Design the shaft of a servo motor with a holding brake; 2,000 a year. Sizes in mm, z rearward from the mounting face.

- Customer's hub: Ø24 k6 from z −50 to 0, key 8 × 7 × 28 centred at z −32, M8 centre thread 19 deep.
- Front bearing: bore 30, z 14 to 30, fitted from the front; inner ring's shoulder up to Ø39.
- Rotor core with end rings: bore 34, shrunk on from the rear, z 38 to 200.
- Brake hub: bore 25, z 260 to 288, pressed up to a stop at its front, key 8 × 7 × 20, circlip behind.
- Rear bearing: bore 20, z 306 to 320.
- Spacer, then resolver rotor, bore 12.7, z 326 to 346, clamped with the bearing by an M12 × 1 nut 6 thick.
- Loads: 72 N m peak, 1,000 N radial at z −25, 300 N axial, 36 N m at the brake; 3,000 rpm.

Inside the motor, everything except the front bearing comes on from the rear, so the diameters fall away from one collar, Ø38 between z 30 and 38. Its front face stops the bearing and its rear face the rotor core. Behind the core the shaft drops to 32, so the core slides on freely, and the step down to 25 at z 260 is the brake's stop.

The keyed end is the weakest place for torque. The keyway is 4 deep, and a 20 mm round still fits in what remains: 16 × 72,000 / (π × 20³) = 46 MPa of shear. Plain C45 carries that easily, so no alloy steel is needed.

The shaft is turned from bar, 406.5 long, and the seats are ground because bearings and shrink fits need closer sizes than turning gives. Shoulder roots have 0.5 radii, small enough for the bearings' own corners. The M12 thread runs out into a relief, so the nut can clamp the whole row.

The part in FreeCAD (millimetres):

```python
"""Keyed shaft."""

import math
import FreeCAD as App
import Part
from FreeCAD import Vector

CHAMFER = 0.5
LONG_END = 300
STACK_Z = 44
LONG_STACK = 150
CORE_BORE = 34
CORE_PRESS = 0.04
RING_T = 6
END_D, END_L = 24, 50
CENTRE_THREAD, CENTRE_CORE, CENTRE_DRILLED, CENTRE_SINK = 19, 6.8, 25, 10
KEY_W = 8
KEY_H = 7
KEY_DEPTH = 4
KEY_L = 28
KEY_Z = -32
KEYWAY_W = KEY_W - 0.03  # P9
COLLAR_D, NECK_D, STUB_D, SEAT_PRESS, HUB_PRESS = 38, 25, 12.7, 0.01, 0.04
TRACK_D, TRACK_LEAD_D, TRACK_Z = 29.9, 27, (4, 12.5)  # DIN 3760 lead-in and lip track, for shafts that run in a seal; this one has neither
ROOT_R = 0.5
TAIL_L, TAIL_RELIEF_D, TAIL_RELIEF_W = 11, 10.4, 2  # M12 x 1
FRONT_BEARING = (30, 62, 16)
FRONT_BEARING_Z = 14
REAR_BEARING = (20, 47, 14)
REAR_BEARING_Z = 6
SHAFT_CLIP = (23.9, 1.3, 1.2)  # DIN 471 25
SPACER_L = 6
RESOLVER_ROTOR_L = 20
NUT_Z = REAR_BEARING_Z + REAR_BEARING[2] + SPACER_L + RESOLVER_ROTOR_L
BRAKE_HUB_Z = -40
BRAKE_HUB_L = 28
BRAKE_KEY_L = 20


def tan(degrees):
    return math.tan(math.radians(degrees))


def half_section(points):
    """A face to revolve about Z, from (diameter, z) points; a third number rounds that right-angled corner."""
    corners = [Vector(p[0] / 2, 0, p[1]) for p in points]
    edges = []
    last = corners[0]
    for p, before, corner, after in zip(points[1:], corners, corners[1:], corners[2:] + corners[:1]):
        if len(p) == 3:
            radius = p[2]
            back = (before - corner).normalize()
            ahead = (after - corner).normalize()
            start, end = corner + back * radius, corner + ahead * radius
            middle = corner + (back + ahead) * (radius * (1 - math.sqrt(0.5)))
            edges.append(Part.LineSegment(last, start).toShape())
            edges.append(Part.Arc(start, middle, end).toShape())
            last = end
        else:
            edges.append(Part.LineSegment(last, corner).toShape())
            last = corner
    edges.append(Part.LineSegment(last, corners[0]).toShape())
    return Part.Face(Part.Wire(edges))


def revolve(section):
    return section.revolve(Vector(0, 0, 0), Vector(0, 0, 1), 360)


def tapped_hole(size, core, thread, drilled):
    """A blind tapped hole with its drill point, from z = 0 downward."""
    return revolve(half_section([(0, 0), (size, 0), (size, -thread), (core, -thread), (core, -drilled), (0, -drilled - core / 2 / tan(70))]))


def make_ring(outside, inside, length):
    return Part.makeCylinder(outside / 2, length).cut(Part.makeCylinder(inside / 2, length))


BEARING_END = REAR_BEARING_Z + REAR_BEARING[2]


def shaft_outline(end, stack, braked, sealed=False):
    """(diameter, z) from the drive end to the tail; the shoulders have a radius."""
    front, core, rear = FRONT_BEARING[0] + SEAT_PRESS, CORE_BORE + CORE_PRESS, REAR_BEARING[0] + SEAT_PRESS
    shoulder, collar = FRONT_BEARING_Z + FRONT_BEARING[2], STACK_Z - RING_T
    seat_end, neck = STACK_Z + stack + RING_T + 2, end + BRAKE_HUB_Z
    bearing, stub, thread = end + REAR_BEARING_Z, end + BEARING_END - 0.5, end + NUT_Z - 0.5
    steps = [(END_D + SEAT_PRESS, -END_L, 0), (front, 0, shoulder), (COLLAR_D, shoulder, collar)]
    outline = [p for d, a, b in steps for p in ((d - 2 * CHAMFER, a), (d, a + CHAMFER), (d, b, ROOT_R))][:-1] + [(COLLAR_D, collar)]
    if sealed:
        outline[3:5] = [(TRACK_LEAD_D, 0), *((TRACK_D, z) for z in TRACK_Z), (front, TRACK_Z[1] + CHAMFER)]
    hub = NECK_D + HUB_PRESS
    steps = [(core, collar, seat_end), *([(CORE_BORE - 2, seat_end, neck), (hub, neck, bearing)] if braked else [(NECK_D, seat_end, bearing)]),
             (rear, bearing, stub), (STUB_D, stub, thread), (12, thread, thread + TAIL_L)]
    chamfers = [0.3 if d in (NECK_D, hub, STUB_D) else CHAMFER + 0.2 * (d == 12) for d, _, _ in steps]
    return outline + [p for (d, a, b), c in zip(steps, chamfers) for p in ((d, a, ROOT_R) if d > 12 else (d, a), (d, b - c), (d - 2 * c, b))]


def keyway(diameter, z, length):
    y, r = diameter / 2 - KEY_DEPTH, KEYWAY_W / 2
    low, high = z - length / 2 + r, z + length / 2 - r
    slot = Part.Wire([
        Part.LineSegment(Vector(r, y, low), Vector(r, y, high)).toShape(),
        Part.Arc(Vector(r, y, high), Vector(0, y, high + r), Vector(-r, y, high)).toShape(),
        Part.LineSegment(Vector(-r, y, high), Vector(-r, y, low)).toShape(),
        Part.Arc(Vector(-r, y, low), Vector(0, y, low - r), Vector(r, y, low)).toShape(),
    ])
    return Part.Face(slot).extrude(Vector(0, KEY_H, 0))


def shaft(end, stack, braked, sealed=False):
    outline, centre = shaft_outline(end, stack, braked, sealed), tapped_hole(8, CENTRE_CORE, CENTRE_THREAD, CENTRE_DRILLED)
    tail = outline[-1][1]
    part = revolve(half_section([(0, -END_L), *outline, (0, tail)]))
    part = part.cut(centre.rotated(Vector(0, 0, 0), Vector(1, 0, 0), 180).translated(Vector(0, 0, -END_L)))
    part = part.cut(Part.makeCone(CENTRE_SINK / 2, 0, CENTRE_SINK / 2 / tan(30), Vector(0, 0, -END_L)))
    part = part.cut(make_ring(STUB_D, TAIL_RELIEF_D, TAIL_RELIEF_W).translated(Vector(0, 0, end + NUT_Z - 0.5)))
    part = part.cut(Part.makeCone(0, 2.5, 2.5 / tan(30), Vector(0, 0, tail - 2.5 / tan(30))))
    if braked:
        part = part.cut(make_ring(NECK_D + 2, SHAFT_CLIP[0], SHAFT_CLIP[1]).translated(Vector(0, 0, end + BRAKE_HUB_Z + BRAKE_HUB_L)))
        part = part.cut(keyway(NECK_D, end + BRAKE_HUB_Z + BRAKE_HUB_L / 2, BRAKE_KEY_L))
    return part


part = shaft(LONG_END, LONG_STACK, braked=True)
part = part.cut(keyway(END_D, KEY_Z, KEY_L))

result = part.removeSplitter()
Part.show(result)
```
